Two of these pins position the cassette in a tape recorder, so 400,000 are needed a year. The same pins also guide a sliding steel lever beneath the cassette.

From the chassis' top face upward:
- The chassis is 0.91 mm steel sheet with a 1.45 mm hole for each pin. Its underside is accessible during assembly.
- The lever is 0.91 mm thick and slides 4.5 mm along slots, 2.0 mm wide at one pin and 2.2 mm at the other. It must stay flat on the chassis, yet run freely with 0.1 mm of float.
- The cassette's underside rests 1.7 mm up. Its reference holes call for a locating diameter of 3.6 mm.

Users drop the cassette in by hand, seldom quite straight. A hard push on a key can drive the end of the lever's slot against one pin with 20 N, about 0.5 mm above the chassis. The pin must never loosen.

One pin does two jobs at two heights, so it is stepped. A 1.9 mm shank, 1.01 mm long, runs in the lever's slot. Above it the pin widens to 3.6 mm, which bridges even the 2.2 mm slot and keeps the lever down with 0.1 mm of float.

The 3.6 mm part is parallel for 3 mm. Of that, about 2.3 mm lies inside the cassette and locates it. The next 2.3 mm taper to a 1 mm tip, which finds the hole when the cassette comes in crooked.

Below, a 1.4 mm tail passes through the chassis and is riveted over to 2 mm, with the shank's shoulder on the other side. A 20 N push at 0.505 mm gives 10 N mm, or 37 MPa in the tail, which is little for steel.

Cold heading makes all the steps from soft steel wire without chips, and leaves the tail ductile enough to rivet. Nickel plating protects it.

The part in CadQuery (millimetres):

```python
"""Locating pin."""

import cadquery as cq

LOCATOR_D = 3.6
SHEET = 0.91
GAP = 0.05
STUD_L = SHEET + 2 * GAP
POST_D = 1.9
TAIL_D = 1.4
UPSET_H = 0.3


def post_profile(length, head):
    """A tail through the sheet under z = 0, after it is upset; a shank; a head."""
    r, upset = TAIL_D / 2, 1
    end = [(upset, -SHEET - UPSET_H), (upset, -SHEET), (r, -SHEET)]
    return [(0, end[0][1]), *end, (r, 0), (POST_D / 2, 0), (POST_D / 2, length), *((u, length + v) for u, v in head)]


LOCATOR_TOP = [(LOCATOR_D / 2, 0), (LOCATOR_D / 2, 3), (0.5, 5.3), (0, 5.3)]  # for the cassette's reference holes
points = post_profile(STUD_L, head=LOCATOR_TOP)

result = cq.Workplane("XZ").polyline(points).close().revolve(360, (0, 0, 0), (0, 1, 0))
```
